- It keeps a large ball bearing from creeping out of its seat in a printed plastic cheek, at the shoulder of a small robot arm.
- Datum: the bearing's axis and its open side face.
- Bearing: 80 x 100 x 10 mm. The outer ring's face reaches in to 93.6 mm diameter. Everything inside that turns or is a shield.
- The cheek has a recess over that face, 3 mm deep and 123.4 mm across once printed. A toothed pulley turns past it, 3.6 mm from the bearing.
- Three M3 screws come through the cheek from its outer side, on a 57 mm radius at 90°, 244° and 296°, and reach 3 mm past the bearing's face.
- Load: a sideways push on the arm, taken as 100 N along the axis.
- Dry indoor use, 150 a year.

There is only 3.6 mm between bearing and pulley, too little for screw heads, nuts or threaded inserts on this side. The ring itself therefore has to take the threads.

I make it 3 mm thick in mild steel, flush with the cheek. That gives each M3 screw six turns, and 100 N shared by three screws is a light load for them.

The 95 mm bore covers the outer ring by 2.5 mm a side and stays clear of the shields and the turning inner ring. The outside is 123 mm, so the ring drops freely into its recess and the screws alone set its place.

It is a flat shape, laser-cut with the holes then drilled and tapped in a jig. Zinc plating keeps the bare steel from rusting beside the bearing.

The part in FreeCAD (millimetres):

```python
"""Retainer. Holds the main bearing's outer ring in the near cheek"""

import math
import FreeCAD as App
import Part
from FreeCAD import Vector

MAIN_LIP = 95
RETAINER_T, RETAINER_R, RETAINER_BOLT_R, RETAINER_ANGLES = 3, 61.5, 57, (90, 244, 296)


def polar(r, degrees):
    return r * math.cos(math.radians(degrees)), r * math.sin(math.radians(degrees))


def ring_of(r, angles):
    return [polar(r, a) for a in angles]


RETAINER_BOLTS = ring_of(RETAINER_BOLT_R, RETAINER_ANGLES)

retainer = Part.makeCylinder(RETAINER_R, RETAINER_T)
retainer = retainer.cut(Part.makeCylinder(MAIN_LIP / 2, RETAINER_T))
for x, y in RETAINER_BOLTS:
    retainer = retainer.cut(Part.makeCylinder(1.5, RETAINER_T, Vector(x, y, 0)))  # M3

result = retainer
Part.show(result)
```
